Four uprights join the lower wheel frame of a greenhouse cart to its upper chassis. Please design the upright; we build 20 a year.

Measure from the top face of the lower cross bar. The underside of the upper beam is 183.3 mm above it. Both neighbours are 40 mm wide bars and have a 9 mm hole on the upright's axis, stepped on the far side for an M8 cap screw's head. A bought corner bracket also ties the upright to the beam, with an M6 hole 20 mm below the beam's underside, on a face that looks along the cart.

The loaded cart weighs 1,800 N, shared by the four. When its wheels lock at a friction of 0.6, 1,080 N drags the two frames apart lengthwise. The air is damp, and the workshop has a saw, a drill and taps.

Each upright carries 450 N in compression, which is little. The drag matters more: 270 N each, over half of 183.3 mm, bends the ends with 25 N m.

I use 40 x 40 slotted 6063-T6, sawn square to 183.3 mm. It is as wide as both neighbours, so its ends seat on the flats beside their slots. The cross bar's edges are rounded by 3 mm, which leaves a lever of 17 mm: across it, the bending moment pulls on the end screw with 1.5 kN, or 40 MPa in an M8.

The core is tapped M8 at both ends, 24 mm deep, so that a screw through each neighbour closes the joint with no extra part. The slots take the corner bracket's nut at any height, so no cross hole is needed. Both ends are alike, and the piece can't be fitted upside down.

CAD program (CadQuery, mm):

```python
"""Hanger."""

import cadquery as cq

size = 40
slot, lip, room, floor, web, wall, core, tap, tap_depth, radius = 8.2, 2.1, 21, 6.2, 1.1, 1.5, 6.8, 8, 24, 3
CHASSIS_TOP = 380
CHASSIS_BOTTOM = CHASSIS_TOP - 80
AXLE_Z = 150
PILLOW_H = 33.3
LOW_TOP = AXLE_Z - PILLOW_H
length = CHASSIS_BOTTOM - LOW_TOP

h = size / 2
half = [(slot / 2, h + 1), (slot / 2, h - lip), (room / 2, h - lip), (room / 2, room / 2 + web), (floor - web, floor)]
groove = cq.Workplane("XY").polyline(half + [(-u, v) for u, v in half[::-1]]).close().extrude(length)
side = h - room / 2 - wall

part = cq.Workplane("XY").rect(size, size).extrude(length).edges("|Z").fillet(radius)
for turn in (0, 90, 180, 270):
    part = part.cut(groove.rotate((0, 0, 0), (0, 0, 1), turn))

# hollow corners
cell = side - wall
pitch = size - 2 * wall - cell
hollows = (
    cq.Workplane("XY")
    .rarray(pitch, pitch, 2, 2)
    .rect(cell, cell)
    .extrude(length)
    .edges("|Z")
    .fillet(radius - wall)
)
part = part.cut(hollows)

part = part.cut(cq.Workplane("XY").circle(core / 2).extrude(length))
for end in (0, length - tap_depth):
    part = part.cut(cq.Workplane("XY", origin=(0, 0, end)).circle(tap / 2).extrude(tap_depth))

result = part
```
